Inside a plate reader's heated chamber, this floor separates a warm-air duct from the moving drawer above it. Measure x from the floor's left end and y from its centre line, in mm. The end walls stand at x -1 and 333, a belt runs at y 65, the insulated deck lies 16 below the floor's underside, and the drawer passes 6 above that underside. Four M3 standoffs carry the floor at x 12 and 320, y ±43. From it hang a 60 mm fan at x 44 (screws on a 50 mm square) that blows down, and a 50 W finned heater, 50 x 80 x 14, at x 102 with M3 screws at y ±30. Their four 1.5 mm wires come in through a bush of 11 mm bore in the left end wall, at y 0 and 9 below the floor's underside. Air must rise under a 96-well plate parked at x 164. Eight light beams at 9 mm pitch cross at x 212 into 8 mm lenses just below, under a 22 x 100 glass window. The lenses sit in a collector bar, 94 mm wide, that stands on the deck at x 201 to 227 and reaches the floor's underside, where it ends the duct. The heater cuts out at 90 °C. Annual need: 1,200.

The duct needs a roof and two sides, and the deck already gives it a bottom. A single channel does it: 1.5 mm 5052 aluminium, laser-cut flat, with both sides folded down at one radius and anodised black against stray light.

It is 332 mm long and 106 mm wide, which leaves 1 mm at each end wall and passes the belt by 12 mm. The sides reach down to the insulation and close the duct along its length. Some air leaks past the collector bar, which leaves 4.5 mm at each side, and through the 1 mm at the end walls, into the chamber. The wires' bush faces the duct's open left end, and the wires leave most of its bore free: it must be filled round them with silicone, or warm air blows out of the chamber. With 1.5 mm of sheet, 4.5 mm remains under the drawer for the window and low screw heads.

A 56 mm hole feeds the fan. Twenty-five outlets under the parked plate are graded by row: 10 mm in the middle, then 8.5 and 7 mm toward the long sides, so that most air goes to the middle wells. How even that makes the plate is to be tested.

One slot, 72 x 9 mm, passes all eight beams and clears the 8 mm lenses. The outlets end 4 mm short of the window, so the glass lies flat and can be bonded all round.

CAD program (CadQuery, mm):

```python
"""Baffle. The chamber's floor, a duct as far as the collector bar: the fan blows down into it, through the heater and up against the parked plate.

Drawn in the product's x and y: the floor's left end is at x 88 and its centre line at y 102. Its underside is at z 0."""

import cadquery as cq

AXIS_Y = 102
WELL_PITCH = 9
DECK = 60
INSULATION_T = 6
BAFFLE_X = (88, 420)
BAFFLE_W = 106
BAFFLE_Z = 82
BAFFLE_T = 1.5
BLOWER_X = 132
HEATER_X = 190
PARK_X = 252
FAN = (60, 50)
READ_X = 300
COLLECTOR = (8, 3, 1.7)
CLEAR = {3: 3.4, 4: 4.5}


def length(span):
    return span[1] - span[0]


def square(pitch, x=0, y=0):
    return [(x + i * pitch / 2, y + j * pitch / 2) for i in (-1, 1) for j in (-1, 1)]


CHANNELS = [(k - 3.5) * WELL_PITCH for k in range(8)]
BAFFLE_POSTS = [(x, AXIS_Y + s * (BAFFLE_W / 2 - 10)) for x in (BAFFLE_X[0] + 12, BAFFLE_X[1] - 12) for s in (-1, 1)]
BLOWER_SCREWS, HEATER_SCREWS = square(FAN[1], BLOWER_X, AXIS_Y), [(HEATER_X, AXIS_Y + s * 30) for s in (-1, 1)]
PAD_TOP = DECK + INSULATION_T


def baffle_holes():
    """The fan's inlet, the slot for the beams, and the outlets, which are largest under the middle wells."""
    outlets = [(10 - 1.5 * abs(row), [(PARK_X + 14 * k, AXIS_Y + 16 * row) for k in range(-2, 3)]) for row in range(-2, 3)]
    slot_w = COLLECTOR[0] + 1
    holes = (
        cq.Workplane("XY")
        .center(READ_X, AXIS_Y)
        .slot2D(CHANNELS[-1] - CHANNELS[0] + slot_w, slot_w, 90)
        .extrude(BAFFLE_T)
    )
    for d, points in ((CLEAR[3], BAFFLE_POSTS + BLOWER_SCREWS + HEATER_SCREWS), (FAN[0] - 4, [(BLOWER_X, AXIS_Y)]), *outlets):
        holes = holes.union(cq.Workplane("XY").pushPoints(points).circle(d / 2).extrude(BAFFLE_T))
    return holes


foot = PAD_TOP - BAFFLE_Z


def rounded_block(width, top, radius):
    """A block from the foot up to top, with its two long upper edges rounded."""
    return (
        cq.Workplane("XY", origin=(BAFFLE_X[0], AXIS_Y, foot))
        .box(length(BAFFLE_X), width, top - foot, centered=(False, True, False))
        .edges("|X and >Z")
        .fillet(radius)
    )


result = (
    rounded_block(BAFFLE_W, BAFFLE_T, 2 * BAFFLE_T)
    .cut(rounded_block(BAFFLE_W - 2 * BAFFLE_T, 0, BAFFLE_T))
    .cut(baffle_holes())
)
```
